- Joins a robot arm's forearm joint (J5) to its wrist joint (J6), whose axes cross at right angles.
- Datum: that crossing; z toward J5, y along J6.
- J5's flange: Ø92, 5 thick, face at z = 145. Eight M3 × 10 screws come through it on Ø86, the first 29.5° from x; a 3 mm dowel sits on the same circle at 277°. A nose up to Ø76 stands 5 mm into the link.
- J6's flange: Ø60, face at y = −49.75, on the side toward the datum. It has eight tapped M3 holes on Ø50, the first at 22.5°, and a 3 mm dowel at z = −20.
- A wrist housing 83 mm across swings past on J6, from −102° to +118°. Its axis runs 65 mm from J6's; at −90° it lies along x, at z = 65.
- Peak torque: 82 N m about J5, 28 about J6.
- A harness lies slack inside and must be reachable. A snap-on cover seats at y = −60, leaning 1°; its hooks catch round a Ø60 opening on J6, 2.5 mm below the seat.
- Rubber rings close both turning seams. At J5 a ring 4 mm wide and 2 thick sits on a Ø100 step of the link and wipes the end of the forearm, Ø104 at z = 152. At J6 a flat ring on the wrist housing runs on a round stub of the link, Ø70.6, which ends at y = −39.
- IP54; 400 a year.

The two flanges face different ways and the housing sweeps the space between them, so the link is a flat blade at one side that widens to a round end at J5. It is hollow for the harness. A cored sand casting in A356 gives that shape at 400 a year without a costly die; walls are 3.5 mm.

Both flanges sit in H7 recesses, milled after casting. Behind J5's flange stands a 9 mm ring, deep enough for the M3 threads, with a Ø78 eye that clears the nose. J6's flange is tapped, so its screws come from the outside, through a 4 mm web at the bottom of a Ø60 pocket. At peak each carries 28 / 0.025 / 8 = 140 N sideways.

The same pocket takes the cover's hooks, on a rebate milled under its edge. A second opening of Ø30, 40 mm nearer J5, gives access to the harness. The blade's inner face is dished away from the swinging housing.

The model, in build123d:

```python
"""Wrist link. A flat blade between the output flanges of J5 and J6."""

import math
from dataclasses import dataclass
from functools import cache
from types import SimpleNamespace
from build123d import *

FOREARM_LENGTH = 400
J5_SEAM = 250
LEAD_IN = 0.4
HAND_EDGE = 0.3  # chamfer on the cut edges that a hand meets
SANDED_EDGE = 0.5  # radius round the cover's deck, whose edges are broken on the mill and then sanded
SHIM = 0.5  # picked 0.02 thicker than the hub stands over its bearing ring
PITCH = {2: 0.4, 2.5: 0.45, 3: 0.5, 4: 0.7, 5: 0.8, 6: 1.0}
CLEAR = {2: 2.4, 2.5: 2.9, 3: 3.4, 4: 4.5, 5: 5.5, 6: 6.6, 8: 9}
DOWEL, DOWEL_LENGTH = 3, 8  # ISO 2338
MOTOR_RECESS = 3.5
WAVE_WASHER = SimpleNamespace(thickness=0.3, fitted=1, free=1.6, drawn=1.3, pitch=22)  # 30 to 100 N; pitch: the length of a wave
REAR_RIM = 2
ENCODER_RING, ENCODER_GAP, READER = 3, 1, (4, 4, 1)


class Module(SimpleNamespace):
    """One size of joint. z runs from the output face back to the drive board; bearings and seals are (bore, outside, width), screw rings (size, length, count, circle)."""

    __hash__ = object.__hash__

    def __init__(m, **sizes):
        super().__init__(**sizes)
        m.cap_z = m.plate + 0.5
        m.roller_z = m.cap_z + m.cap_thickness
        m.roller_end = m.roller_z + m.roller[2]
        m.disc_z = m.roller_end + SHIM
        m.housing_z = m.roller_z + 2  # the bearing stands out, and centres its cap
        m.cup_z = m.disc_z + m.disc_thickness
        m.spline_z = m.cup_z + m.cup_length
        m.floor_z = m.spline_z + m.spline_width
        m.motor_z = m.spline_z if m.skirt else m.floor_z  # a skirt reaches over the circular spline to the gear housing
        m.front_bearing_z = m.floor_z + MOTOR_RECESS + 1
        m.front_bearing_end = m.front_bearing_z + m.front_bearing[2]
        m.carrier_z = m.front_bearing_end - 2
        m.stack_z = m.front_bearing_end + 0.5
        m.well_z = m.stack_z - m.end_winding - 1
        m.rotor_end = m.stack_z + m.stack + 2
        m.rear_bearing_z = m.rotor_end + 1.5
        m.washer_z = m.rear_bearing_z + m.rear_bearing[2]
        m.brake_z = m.washer_z + WAVE_WASHER.fitted
        m.rim_z = m.brake_z - REAR_RIM
        m.web_z = m.stack_z + m.stack + m.end_winding + 1
        m.board_z = m.brake_z + m.standoff
        m.shaft_end = m.board_z - READER[2] - ENCODER_GAP
        m.encoder_z = m.shaft_end - ENCODER_RING
        m.tube_bearing_z = m.encoder_z - 0.5 - m.tube_bearing[2]
        m.tube = m.tube_bearing[0]
        m.mouth_z = -m.nose - m.cup_screws[0] if m.nose else 0  # the lined tube leads the harness through the nose and past the screw heads
        m.collar_back = m.collar / 2  # from the middle to the root of a pitch barrel's collar
        m.seat_z = max(m.radial_z + m.collar_back - m.collar, m.housing_z)
        m.lead_radius = (m.stator + m.brake[0]) / 4
        m.plug_radius = m.body / 2 - 6


LARGE = Module(  # J1 and J2
    name="Large", joints=(1, 2), rated=137, peak=200, seat=121, flange=125, plate=7, nose=5, radial_z=46, collar=11, key_turn=98,
    roller=(60, 90, 13), rollers=(74.2, 4.9), cap=108, cap_thickness=6.5, seal=(70, 78, 5), inner_seal=(25, 32, 4), disc_thickness=4.5,
    spline=110, spline_width=14, spline_pilot=90, pitch_circle=81.28, cup_length=24, boss=52, boss_thickness=6,
    stator=85, air_gap_circle=63, rotor_bore=51, stack=23, end_winding=5.5, body=96, motor_flange=110, skirt=False, scallop=13, bearing_boss=60,
    front_bearing=(40, 52, 7), rear_bearing=(45, 55, 6), tube_bearing=(25, 42, 9), tube_bore=22, cable_bore=20,
    brake=(76, 14), standoff=20, wire=2, power_wire=2.7, board_flat=41,
    output_screws=(4, 14, 12, 117), output_turn=0, radial_screws=(5, 8, 12), cap_screws=(4, 10, 6, 99), cup_screws=(6, 50, 8, 40),
    spline_screws=(5, 30, 12, 100), motor_screws=None, rotor_screws=(3, 12, 4, 33), brake_screws=(2.5, 16, 3, 69))
MEDIUM = Module(  # J3, J4 and J5
    name="Medium", joints=(3, 4, 5), rated=52, peak=82, seat=89, flange=92, plate=5, nose=5, radial_z=33, collar=8.5, key_turn=100,
    roller=(40, 65, 10), rollers=(52, 3.8), cap=79, cap_thickness=5.5, seal=(45, 52, 4), inner_seal=(17, 23, 3), disc_thickness=3,
    spline=70, spline_width=7.5, spline_pilot=55, pitch_circle=50.8, cup_length=21.5, boss=35, boss_thickness=4.5,
    stator=70, air_gap_circle=51, rotor_bore=40, stack=10, end_winding=5, body=80, motor_flange=84, skirt=True, scallop=9, bearing_boss=48,
    front_bearing=(30, 42, 7), rear_bearing=(35, 44, 5), tube_bearing=(17, 30, 7), tube_bore=15, cable_bore=14,
    brake=(62, 9.5), standoff=15, wire=1.8, power_wire=1.9, board_flat=36,
    output_screws=(3, 10, 8, 86), output_turn=22.5, radial_screws=(5, 8, 8), cap_screws=(3, 10, 8, 72), cup_screws=(5, 40, 8, 26),
    spline_screws=(3, 14, 12, 62), motor_screws=(2.5, 12, 4, 78), rotor_screws=(2.5, 12, 4, 24), brake_screws=(2.5, 10, 3, 55))
SMALL = Module(  # J6 and J7
    name="Small", joints=(6, 7), rated=10, peak=28, seat=64, flange=60, plate=6, nose=0, radial_z=16, collar=9.5,
    roller=(25, 41, 8), rollers=(32.7, 3), cap=57, cap_thickness=5, seal=(30, 37, 4), inner_seal=(12, 16, 3), disc_thickness=2.5,
    spline=50, spline_width=6, spline_pilot=38, pitch_circle=35.56, cup_length=18.5, boss=25, boss_thickness=3,
    stator=50, air_gap_circle=35, rotor_bore=26, stack=8, end_winding=4, body=60, motor_flange=61.6, skirt=True, scallop=9, bearing_boss=36,
    front_bearing=(20, 32, 7), rear_bearing=(25, 32, 4), tube_bearing=(12, 21, 5), tube_bore=10.6, cable_bore=10,
    brake=(44, 9.5), standoff=15, wire=1.4, power_wire=1.7, board_flat=27.5,
    output_screws=(3, 8, 8, 50), output_turn=22.5, radial_screws=(4, 5, 8), cap_screws=(3, 10, 4, 48), cup_screws=(4, 30, 6, 19),
    spline_screws=(3, 12, 6, 44), motor_screws=(2.5, 12, 4, 57), rotor_screws=(2, 10, 4, 16.6), brake_screws=(2.5, 10, 3, 38.5))
BARREL = {LARGE: 136, MEDIUM: 104, SMALL: 74}
SEAM_DEPTH = {LARGE: 10, MEDIUM: 5}  # from the output face to the middle of a black ring
SEAM_RING = (4, 2)  # width, thickness
FLAT_RING = 1.5
RUNNING_GAP = 0.5
STUB = 1  # the driven barrel reaches this far under a flat ring
CATCH = SimpleNamespace(skim=1, reach=1.5, width=2.5)  # the rebate that is milled under a deck for the hooks


class Link(SimpleNamespace):
    """A link about its pitch axis, which is y; z runs to its roll seam, and its cover faces -y.
    rows: corners of its outlines, (z, outer face, inner face, half width, roundness outside, roundness inside); 0 is square and 1 an ellipse.
    edge: radius round the cover. taper: how far the flanks lean in toward it. clock: turn of the screw ring that carries it.
    deck: the cover's seat, (y at the axis, tilt, length, end radius). windows in the deck: (place, diameter, angles of the cover's hooks).
    lips: for each window, the angles of the cover's locating lips; the low covers of the wrist stand firm on their short hooks."""

    lips = ()
    __hash__ = object.__hash__


WRIST_LINK = Link(
    roll=MEDIUM, pitch=SMALL, seam=FOREARM_LENGTH - J5_SEAM, wall=3.5, edge=6, taper=1, clock=7,
    rows=[(0, -71.5, -40, 37, 0.15, 0), (22, -71.5, -40, 37, 0.15, 0), (53, -69, -45, 36, 0.45, 0.25), (99, -63, -40, 40, 0.6, 0.25),
          (120, -56, -10, 42, 1.15, 0.6), (126, -53, 32, 50, 1.1, 0.9), (132, -52, 52, 52, 1, 1), (140, -52, 52, 52, 1, 1), (148, -52, 52, 52, 1, 1)],
    deck=(-60, 1, 68, 8), windows=[(0, 60, (20, 160, 220, 320)), (40, 30, ())])


@dataclass
class Holes:
    """Like holes. Each spot lies in the mouth, with its z pointing into the metal."""

    name: str
    spots: list
    d: float
    depth: float
    tapped: bool = False
    reamed: bool = False
    through: bool = False
    counterbore: tuple = None  # diameter, depth
    countersink: float = None

    @property
    def drill(self):
        return round(self.d - PITCH[self.d], 2) if self.tapped else self.d

    @property
    def mouth(self):
        return self.counterbore[0] if self.counterbore else self.d

    @property
    def drilled(self):
        return self.depth + 2 * PITCH[self.d] if self.tapped and not self.through else self.depth


def bolt_circle(circle, count, z, turn=0, back=False):
    """Spots on a circle at z, which point along +z or back."""
    return [Rot(0, 0, turn + 360 * k / count) * Pos(circle / 2, 0, z) * Rot(180 * back, 0, 0) for k in range(count)]


def steps(z, *lengths):
    """A stepped outline from z: each (diameter, end) is one cylinder."""
    points = []
    for d, end in lengths:
        if points and points[-1][0] == d / 2:
            points[-1] = (d / 2, end)
        elif end != z:
            points += [(d / 2, z), (d / 2, end)]
        z = end
    return points


def revolved(outline):
    """A solid from (radius, z) corners."""
    with BuildPart() as solid:
        with BuildSketch(Plane.XZ):
            with BuildLine():
                Polyline(*outline, close=True)
            make_face()
        revolve(axis=Axis.Z)
    return solid.part


def rod(z, *lengths):
    return revolved([(0, z), *steps(z, *lengths), (0, lengths[-1][1])])


def spigot_of(d, root, rim):
    """The round end of a barrel, with its rim broken."""
    return revolved([(0, root), (d / 2, root), (d / 2, rim - math.copysign(HAND_EDGE, rim - root)), (d / 2 - HAND_EDGE, rim), (0, rim)])


def drill(*groups):
    """Cuts holes in the part that is being built."""
    for h in groups:
        wall = steps(0, *([h.counterbore] if h.counterbore else []), (h.d, h.depth), (h.drill, h.drilled))
        if h.countersink:
            wall[:1] = [(h.countersink / 2 + 0.1, -0.1), (h.mouth / 2, (h.countersink - h.mouth) / 2)]
        bit = revolved([(0, wall[0][1]), *wall, (0, h.drilled)])
        add([spot * Rot(0, 0, 45) * bit for spot in h.spots], mode=Mode.SUBTRACT)


def output_spots(m, z, back=False):
    return bolt_circle(m.output_screws[3], m.output_screws[2], z, m.output_turn, back)


def output_dowel_spot(m, z, back=False):
    return bolt_circle(40 if m is SMALL else m.output_screws[3], 1, z, 270 + m.output_turn - 180 / m.output_screws[2], back)


CROWN = math.tan(math.radians(3))  # draft of the necks' inner faces


def mix(weights, rows):
    return tuple(sum(w * v for w, v in zip(weights, column)) for column in zip(*rows))


def row_at(rows, t):
    """The cubic B-spline that the rows control, at t from 0 to len(rows) - 3."""
    spans = len(rows) - 3
    knots, span = [0, 0, 0, *range(spans + 1), spans, spans, spans], min(max(int(t), 0), spans - 1)
    points = list(rows[span:span + 4])
    for level in (1, 2, 3):
        for j in range(3, level - 1, -1):
            share = (t - knots[span + j]) / (knots[span + j + 4 - level] - knots[span + j])
            points[j] = mix((1 - share, share), points[j - 1:j + 1])
    return points[3]


def stations(link, wall):
    """Four rows to a span; with a wall, those of the room inside."""
    rows = []
    for t in (k / 4 for k in range(4 * (len(link.rows) - 3) + 1)):
        z, outer, inner, half, round_out, round_in = here = row_at(link.rows, t)
        rise = mix((1, -1), (row_at(link.rows, t + 1e-6), here))
        out_slope, in_slope, side_slope = (v / rise[0] for v in rise[1:4])
        shift = round(wall * math.sin(math.atan(in_slope)), 4)
        rows.append((z + shift, outer + out_slope * shift + wall * math.hypot(1, out_slope), inner - wall * math.cos(math.atan(in_slope)),
                     half - max(wall, wall * math.hypot(1, side_slope) - side_slope * shift), round_out + 0.8 * in_slope * shift / (inner - outer), round_in))
    return rows


def half_section(row, edges, taper):
    """Control points of a section from its outer face round to its inner one: a rounded box, blended into an ellipse."""
    z, outer, inner, w, *roundness = row
    h, swell, quarters = (inner - outer) / 2, 3 / (2 + math.cos(math.pi / 12)), []
    for side, r, blend in zip((-1, 1), edges, roundness):
        box = [(0, h), (0.62 * (w - r), h), (w - r, h), (w - r / 5, h - r / 5), (w, h - r), (w, 0.62 * (h - r)), (w, 0)]
        box = [(x, y - CROWN * x * y / h * math.tanh(5 * blend) * (side > 0)) for x, y in box]
        box = [(x * (1 - taper / w * ((h - side * y) / (2 * h)) ** 2), side * y) for x, y in box]
        oval = [(swell * w * math.sin(k * math.pi / 12), side * swell * h * math.cos(k * math.pi / 12)) for k in range(7)]
        quarters.append([Vector(*mix((1 - blend, blend), pair), z) + Vector(0, outer + h) for pair in zip(box, oval)])
    return quarters[0] + quarters[1][-2::-1]


def across(point):
    return Vector(-point.X, point.Y, point.Z)


def arcs(points):
    """The Bezier arcs of a half section."""
    p = [across(points[1]), *points, across(points[-2])]
    return [[(a + b * 4 + c) / 6, (b * 2 + c) / 3, (b + c * 2) / 3, (b + c * 4 + d) / 6] for a, b, c, d in zip(p, p[1:], p[2:], p[3:])]


@cache
def skin(link, wall=0):
    """A link's outer body, or with a wall the room in it: a loft through its sections, and half a barrel round the pitch axis."""
    edges = (max(link.edge - wall, 3), 3 if wall else 1)
    rows, wires = stations(link, wall), []
    for points in (half_section(row, edges, link.taper) for row in rows):
        spans = arcs(points)
        poles, knots = [*spans[0][:2], *points[1:-1], *spans[-1][2:]], [0, 0, 0, *range(13), 12, 12, 12]
        wires.append(Wire([Edge.make_bspline(poles, knots, 3), Edge.make_bspline([across(p) for p in poles[::-1]], knots, 3)]))
    faces = Solid.make_loft(wires).faces().sort_by(Axis.Z)[1:]
    _, outer, inner, *_ = rows[0]
    slope = (link.rows[1][1] - link.rows[0][1]) / link.rows[1][0]  # the outer face runs on at this slope
    *curved, (rim, *_) = arcs(half_section(rows[0], edges, link.taper))
    faces.append(Face(Wire([Edge.make_three_point_arc(rim, (0, rim.Y, -rim.X), across(rim)), Edge.make_line(across(rim), rim)])))
    for span in curved:
        reach = [Vector(0, slope * (inner - p.Y) / (inner - outer), 1) * p.X for p in span]
        net = [[p, p - r, Vector(0, p.Y, p.Z) - r] for p, r in zip(span, reach)]
        for quarter in (net, [[across(p) for p in row] for row in net]):
            faces.append(Face.make_bezier_surface(quarter, [[1, math.sqrt(0.5), 1]] * 4))
    return Solid(Shell(faces)).fix()


def deck_plane(link):
    """Its z points out of the cover, and its y along the link."""
    y, tilt, *_ = link.deck
    return Plane(Pos(0, y, 0) * Rot(90 - tilt, 0, 0))


def cover_zone(link, deeper=0, longer=0):
    """All that lies over the deck, up to the cover's end."""
    _, _, length, radius = link.deck
    size = BARREL[link.pitch]
    with BuildPart() as zone:
        with BuildSketch(Plane(deck_plane(link).location * Plane.YZ.location)) as side:
            with Locations((length + longer, -deeper)):
                Rectangle(length + size, size, align=(Align.MAX, Align.MIN))
            if radius + deeper > 0:
                fillet(side.vertices().group_by(Axis.X)[-1].sort_by(Axis.Y)[0], radius + deeper)
        extrude(amount=size, both=True)
    return zone.part


def with_deck(body, link):
    """A link's body, cut down to the seat of its cover."""
    with BuildPart() as decked:
        add(body)
        add(cover_zone(link), mode=Mode.SUBTRACT)
        fillet(decked.edges(Select.NEW), SANDED_EDGE)
    return decked.part


def window_frame(link, z):
    """On the deck, with its z pointing out along the pitch axis."""
    y, tilt, *_ = link.deck
    return Pos(0, y + z * math.tan(math.radians(tilt)), z) * Rot(90, 0, 0)


def catch_depth(link):
    return link.wall - CATCH.skim


def rebates(link):
    """(frame, diameter) of each milled face on which hooks bear."""
    slant = math.cos(math.radians(link.deck[1]))
    return [(window_frame(link, z) * Pos(0, 0, -catch_depth(link) / slant) * Rot(-link.deck[1], 0, 0), round(d / slant + 2 * CATCH.reach, 1)) for z, d, angles in link.windows if angles]


def rebate_cuts(link):
    return [frame * rod(-CATCH.width, (d, 0)) for frame, d in rebates(link)]


def roll_mount(link):
    """The output flange that carries a link by its roll end."""
    return Pos(0, 0, link.seam - SEAM_DEPTH[link.roll]) * Rot(0, 0, link.clock)


def stub_end(m):
    """From the output face to the end of the driven barrel."""
    return m.radial_z + m.collar_back - m.collar - RUNNING_GAP


def pitch_mount(link):
    """The output flange that carries a link by its pitch barrel."""
    return Pos(0, link.rows[0][2] + STUB - stub_end(link.pitch), 0) * Rot(-90, 0, 180 - link.clock * (link.pitch is not SMALL))


MOUNT_RING = 9
BLADE_WEB, BLADE_HUB, BLADE_EYE = 4, 8, 28  # the web under the screw heads is milled from the hub


def ring_seat(m):
    return BARREL[m] - 2 * FLAT_RING


def stub_diameter(m):
    return ring_seat(m) - 0.4


def barrel_end(m):
    """From the output face to the end of a roll barrel."""
    return SEAM_DEPTH[m] + SEAM_RING[0] / 2


def mount_eye(m):
    return m.output_screws[3] - 2 * m.output_screws[0] - 2


def mount_bore(m, mouth, eye, depth):
    """The recess that centres a link on an output flange, and the eye for the cables."""
    return revolved([(0, -depth), *steps(-depth, (eye, 0), (m.flange, mouth - LEAD_IN)), (m.flange / 2 + LEAD_IN, mouth), (0, mouth)])


def mount_holes(m, place):
    size, length, *_ = m.output_screws
    ring = dict(d=CLEAR[size], depth=BLADE_WEB, through=True) if m is SMALL else dict(d=size, depth=length - m.plate + 2 * PITCH[size], tapped=True)
    return [Holes("output screws", [place * s for s in output_spots(m, 0, True)], **ring),
            Holes("dowel", [place * s for s in output_dowel_spot(m, 0, True)], DOWEL + 0.1, DOWEL_LENGTH / 2 + 1, through=m is SMALL)]


def mount_metal(m, diameter):
    return rod(-MOUNT_RING, (diameter, m.radial_z + 10))


def seam_spigot(m):
    """The step on a roll barrel that takes the seam ring."""
    return spigot_of(BARREL[m] - 2 * SEAM_RING[1], 0, barrel_end(m) - RUNNING_GAP)


def shoulder_edge(m, z, facing):
    """What the chamfer takes off a barrel's shoulder at z, which faces along +z (1) or -z (-1)."""
    r = BARREL[m] / 2 - HAND_EDGE
    return revolved([(r - 0.1, z + 0.1 * facing), (r + 3, z + 0.1 * facing), (r + 3, z - 3 * facing)])


def seam_edge(m):
    return shoulder_edge(m, barrel_end(m) - SEAM_RING[0], 1)


@cache
def wrist_link_outside():
    link = WRIST_LINK
    with BuildPart() as body:
        add(skin(link))
        add(roll_mount(link) * seam_spigot(MEDIUM))
        add(pitch_mount(link) * spigot_of(stub_diameter(SMALL), 0, stub_end(SMALL)))
    return body.part


@cache
def wrist_link_room():
    link = WRIST_LINK
    with BuildPart() as room:
        add(skin(link, link.wall))
        add(cover_zone(link, link.wall, link.wall), mode=Mode.SUBTRACT)
        add(roll_mount(link) * mount_metal(MEDIUM, 2 * BARREL[MEDIUM]), mode=Mode.SUBTRACT)
        add(pitch_mount(link) * rod(-BLADE_HUB, (SMALL.flange + 7, SMALL.radial_z)), mode=Mode.SUBTRACT)
    return room.part


def wrist_link_holes():
    return [*mount_holes(MEDIUM, roll_mount(WRIST_LINK)), *mount_holes(SMALL, pitch_mount(WRIST_LINK))]


link = WRIST_LINK
with BuildPart() as casting:
    add(with_deck(wrist_link_outside(), link))
    add(wrist_link_room(), mode=Mode.SUBTRACT)
    add([Pos(0, 0, z) * pitch_mount(link) * rod(-2 * BLADE_HUB, (d, -BLADE_WEB)) for z, d, _ in link.windows], mode=Mode.SUBTRACT)
    add([*rebate_cuts(link), roll_mount(link) * seam_edge(MEDIUM)], mode=Mode.SUBTRACT)
    add(roll_mount(link) * mount_bore(MEDIUM, barrel_end(MEDIUM) - RUNNING_GAP, mount_eye(MEDIUM), MOUNT_RING + 0.5), mode=Mode.SUBTRACT)
    add(pitch_mount(link) * mount_bore(SMALL, stub_end(SMALL), BLADE_EYE, BLADE_WEB), mode=Mode.SUBTRACT)
    drill(*wrist_link_holes())

result = casting.part
```
